A benchtop chiller needs a tank for water or water-glycol at -10 to 40 °C. It stands on a mat and gets 10 mm of foam all round. Measure from the filler's axis, and up from the mat.
- Hold at least 3.5 L below the top of the level slot. The tank is vented.
- The level shows through a 10 × 80 mm slot in the rear panel, in line with the filler and centred 67 mm up. The panel's inner face is 90.8 mm behind the axis.
- A filler with a 50 mm spigot joins the roof and stands 78.5 mm above it. The cabinet's top is 206.8 mm up.
- Two threaded bosses with 22 mm spigots join the floor: one under the filler, one 127 mm forward.
- Room, foam included: 56 mm to the right, 129 mm to the left.
- It must not leak or corrode. 3,000 a year.

A tank with no seam has no seam to leak, and 3,000 a year don't justify a costly mould. Rotational moulding in polyethylene answers both. The pressure is only the water's own: 1,000 × 9.81 × 0.12 = 1.2 kPa. The wall is 3 mm.

The body is 222 × 164 × 127 mm and holds about 3.6 L up to the top of the slot. Its edges have a 15 mm radius, because powder doesn't fill sharp corners evenly.

To show the level, a hollow column grows from the rear wall, 24 mm wide and 86 mm high. It reaches back 30 mm, past the foam, and ends 1.8 mm from the rear panel. It is wider and taller than the slot, so only tank shows behind it.

This process can't form accurate threads. The tank therefore gets plain bored holes, one of 50 mm in the roof and two of 22 mm in the floor, and the filler and bosses are spin-welded into them.

The model, in CadQuery:

```python
"""Reservoir. The filler's axis is at x = 563, y = -119, and the top of the mat at z = 325; +x is to the rear, +y to the left."""

import cadquery as cq

FILL_X = 563
FILL_Y = -119
TANK_X, TANK_Y, TANK_Z, TANK_R, TANK_WALL = (400, 622), (-164, 0), (325, 452), 15, 3
SIGHT_Z = 392
WELD_D = 50
FLOOR_Z, BOSS_D, BOSS_L, RETURN_X = TANK_Z[0] + TANK_WALL, 22, 10, 436
TANK_PORTS = [(x, FILL_Y) for x in (FILL_X, RETURN_X)]  # draw, under the filler, and return


def tank_body(inset):
    low = [a + inset for a, b in (TANK_X, TANK_Y, TANK_Z)]
    size = [b - a - 2 * inset for a, b in (TANK_X, TANK_Y, TANK_Z)]
    tank = cq.Workplane(origin=tuple(low)).box(*size, centered=False).edges().fillet(TANK_R - inset)
    column = (  # level sight
        cq.Workplane(origin=(TANK_X[1], FILL_Y, SIGHT_Z))
        .box(60 - 2 * inset, 24 - 2 * inset, 86 - 2 * inset)
        .edges()
        .fillet(8 - inset)
    )
    body = tank.union(column)
    walls = [f for f in body.faces("%PLANE").vals() if f.innerWires()]
    edges = [e for f in walls for w in f.innerWires() for e in w.Edges()]
    return body.newObject(edges).fillet(3 + inset)


outside, inside = tank_body(0), tank_body(TANK_WALL)

weld_hole = (
    cq.Workplane(origin=(FILL_X, FILL_Y, TANK_Z[1]))
    .circle(WELD_D / 2)
    .extrude(-TANK_WALL)
)
boss_holes = (
    cq.Workplane(origin=(0, 0, FLOOR_Z - BOSS_L))
    .pushPoints(TANK_PORTS)
    .circle(BOSS_D / 2)
    .extrude(BOSS_L)
)

result = (
    outside.cut(inside)
    .cut(weld_hole)  # the filler is spin-welded into it
    .cut(boss_holes)  # and a threaded boss into each of these
)
```
